- Turns the drive through 90 degrees, from a small motor into a spur gear train, with a 3:1 and then a 4:1 reduction.
- Datum: axis of a fixed 2 mm steel pin, at the height of the motor's axis (z = 0), which crosses it.
- Motor pinion: 8 teeth, module 0.5, profile shift 0.4, tip diameter 5.2 mm, toothed from 4.5 to 8.5 mm from the pin.
- Driven gear: module 0.5, profile shift -0.45, tip diameter 19 mm, axis 11.25 mm away, teeth from z -1.2 to 0.6.
- Thrust face of the case at z -4.05; the next gear on the pin starts at z 3.1.
- Up to 3,200 rpm; 7 N mm when the motor stalls. Runs in a little grease.
- 6,000 a year.

The 3:1 step from 8 teeth needs 24 crown teeth. For the second step, 11.25 mm at module 0.5 gives 45 teeth in the pair, so 4:1 means 9 and 36. Both gears are moulded as one piece in acetal, which runs well on a steel pin.

The crown teeth lie between radii of 6 and 6.9 mm, well inside the motor pinion's length, so the motor's end position isn't critical. Their tips stop at z -1.75, 0.55 mm below the driven gear. A 1.2 mm disc backs them.

The 9-tooth pinion is the weak place. At stall it carries 7 / 2.25 = 3.1 N on a 1.8 mm face, about 11 MPa with a form factor of 0.3. Between its roots and the 2.15 mm bore, 0.57 mm of material remains.

The piece ends at z 3, which leaves 0.1 mm of float at each end.

The part in CadQuery (millimetres):

```python
"""Crown wheel."""

from math import acos, cos, pi, radians, sin, tan
import cadquery as cq

LEAD_IN = 0.3
MODULE = 0.5
PRESSURE = 20
BACKLASH = 0.05
ROOT_ROUND = 0.12
MOTOR_PINION = (8, 0.4, 5.2, 3.15)
CROWN_TEETH, CROWN_INNER, CROWN_OUTER, CROWN_BACKLASH = 24, 6, 6.9, 0.1
CROWN_PINION = (9, 0.45, 5.85, 3.3)
CROWN_Z = (-3.95, -2.75, -1.75, 3)  # back, tooth root, tooth tip, end of its pinion
GEAR_PIN_D = 2
GEAR_PLAY = 0.15


def polar(radius, angle):
    return radius * cos(angle), radius * sin(angle)


def half_tooth(gear, radius):
    """Half the angle that an involute tooth takes at this radius."""
    teeth, shift, *_ = gear
    pressure = radians(PRESSURE)
    there = acos(min(MODULE * teeth / 2 * cos(pressure) / radius, 1))
    return (pi / 2 + 2 * shift * tan(pressure) - BACKLASH / MODULE / 2) / teeth + tan(pressure) - pressure - tan(there) + there


def gear_outline(gear):
    """Involute teeth with round roots, with a tooth on +X."""
    teeth, _, tip_d, root_d = gear
    root, tip = root_d / 2, tip_d / 2
    heel = root + ROOT_ROUND
    foot = max(heel, MODULE * teeth / 2 * cos(radians(PRESSURE)))
    flank = (2 * foot + tip) / 3
    pitch = 2 * pi / teeth
    at_foot, at_flank, at_tip = [half_tooth(gear, r) for r in (foot, flank, tip)]

    outline = cq.Workplane("XY").moveTo(*polar(heel, -at_foot))
    for k in range(teeth):
        middle = k * pitch
        if foot > heel:
            outline = outline.lineTo(*polar(foot, middle - at_foot))
        outline = (
            outline.threePointArc(polar(flank, middle - at_flank), polar(tip, middle - at_tip))
            .lineTo(*polar(tip, middle + at_tip))
            .threePointArc(polar(flank, middle + at_flank), polar(foot, middle + at_foot))
        )
        if foot > heel:
            outline = outline.lineTo(*polar(heel, middle + at_foot))
        outline = outline.threePointArc(polar(root, middle + pitch / 2), polar(heel, middle + pitch - at_foot))
    return outline.close()


def crown_tooth():
    """At each radius a face-gear tooth is the rack that fits the motor pinion there."""
    _, root, tip, _ = CROWN_Z
    sections = []
    for radius in (CROWN_INNER, (CROWN_INNER + CROWN_OUTER) / 2, CROWN_OUTER):
        rolling = radius * MOTOR_PINION[0] / CROWN_TEETH
        slope = tan(acos(MODULE * MOTOR_PINION[0] / 2 * cos(radians(PRESSURE)) / rolling))
        half = pi * radius / CROWN_TEETH - rolling * half_tooth(MOTOR_PINION, rolling) - CROWN_BACKLASH / 2
        points = [
            cq.Vector(radius, side * (half - (z + rolling) * slope), z)
            for side, z in ((-1, root), (1, root), (1, tip), (-1, tip))
        ]
        sections.append(cq.Wire.makePolygon(points, close=True))
    return cq.Workplane(obj=cq.Solid.makeLoft(sections, True))


back, root, _, end = CROWN_Z
crown = cq.Workplane("XY", origin=(0, 0, back)).circle(CROWN_OUTER + 0.1).extrude(root - back)

tooth = crown_tooth()
for k in range(CROWN_TEETH):
    crown = crown.union(tooth.rotate((0, 0, 0), (0, 0, 1), (k + 0.5) * 360 / CROWN_TEETH))

crown = crown.union(gear_outline(CROWN_PINION).extrude(end - root).translate((0, 0, root)))

bore = GEAR_PIN_D + GEAR_PLAY
result = (
    crown.faces(">Z")
    .workplane(origin=(0, 0, end))
    .cskHole(bore, bore + 2 * LEAD_IN, 90)
)
```
